Most of the gas in a flow controller passes through a stack of foils. This part holds the stack in the body, where a small share is tapped off for the sensor. Distances run from the floor of the body's bore toward the inlet.

- Bore: 14.0 mm up to 9.6, then 15.0. The inlet block closes it at 22.64.
- A mesh screen with a solid rim, 12.9 across and 0.36 thick, lies at each end. Each is to be nipped by 0.04, so that no gas slips round the outside.
- Stack: 25 foils, 22 long and 8.65 wide, 8.75 high when free, to be lightly squeezed.
- The sensor's tap opens into the 15 mm bore at 16.1. It must read the mean of the slots, 3 mm past their entry, however the part is turned.
- Nitrous oxide; no rubber, oil, paint or zinc.
- 3,000 a year.

The length between the screen seats does the sealing: 22.64 - 2 x (0.36 - 0.04) = 22.00 mm. I hold it to 0.03, as the nip is only 0.04. Rims 0.25 high surround the seats and stay 0.07 clear at each end, so the screens take the clamping and not the rims.

The part is turned from 316L bar to 13.97 mm, a sliding fit in the 14.0 bore. A square of 8.7 is broached through. It squeezes the stack by 0.05 and leaves 0.8 mm of wall at its corners.

A tap on a single slot wouldn't give the mean. A groove inside, 12 across and 1.6 wide, joins the slots at their edges. Its centre is 3 mm past their entry.

A 1.5 mm cross hole leads from the groove to the 0.5 mm space round the holder in the wider bore. That space reaches the tap at any angle.

The part in FreeCAD (millimetres):

```python
"""Bypass holder. It slips into the body and is nipped between its screens by the inlet block; groove and cross hole feed the sensor's upstream tap.

z = 0 is the screen seat at the outlet end, 0.32 from the floor of the body's bore; z runs toward the inlet."""

import FreeCAD as App
import Part
from FreeCAD import Vector

SLIP = 0.03  # clearance of registers
FOIL_L = 22
SCREEN_D = 12.9
SCREEN_NIP = 0.04
BYPASS_D = 14
HOLDER_D, HOLDER_SQUARE, HOLDER_RIM, HOLDER_MOUTH = BYPASS_D - SLIP, 8.7, 0.25, SCREEN_D - SCREEN_NIP
HOLDER_TAP_Z = FOIL_L - 3  # past the slots' entry, so that its square-law loss isn't measured
TAP_GROOVE_D, TAP_GROOVE_W = 12, 1.6  # it joins the slots, so the tap reads their mean and not the inlet's jet
TAP_D = 1.5

holder = Part.makeCylinder(HOLDER_D / 2, FOIL_L + 2 * HOLDER_RIM, Vector(0, 0, -HOLDER_RIM))
holder = holder.makeChamfer(0.2, [e for e in holder.Edges if isinstance(e.Curve, Part.Circle)])
for z in (-HOLDER_RIM, FOIL_L):
    holder = holder.cut(Part.makeCylinder(HOLDER_MOUTH / 2, HOLDER_RIM, Vector(0, 0, z)))
holder = holder.cut(
    Part.makeBox(HOLDER_SQUARE, HOLDER_SQUARE, FOIL_L, Vector(-HOLDER_SQUARE / 2, -HOLDER_SQUARE / 2, 0))
)
holder = holder.cut(
    Part.makeCylinder(TAP_GROOVE_D / 2, TAP_GROOVE_W, Vector(0, 0, HOLDER_TAP_Z - TAP_GROOVE_W / 2))
)
holder = holder.cut(
    Part.makeCylinder(TAP_D / 2, 2 * HOLDER_D, Vector(-HOLDER_D, 0, HOLDER_TAP_Z), Vector(1, 0, 0))
)

result = holder.removeSplitter()
Part.show(result)
```
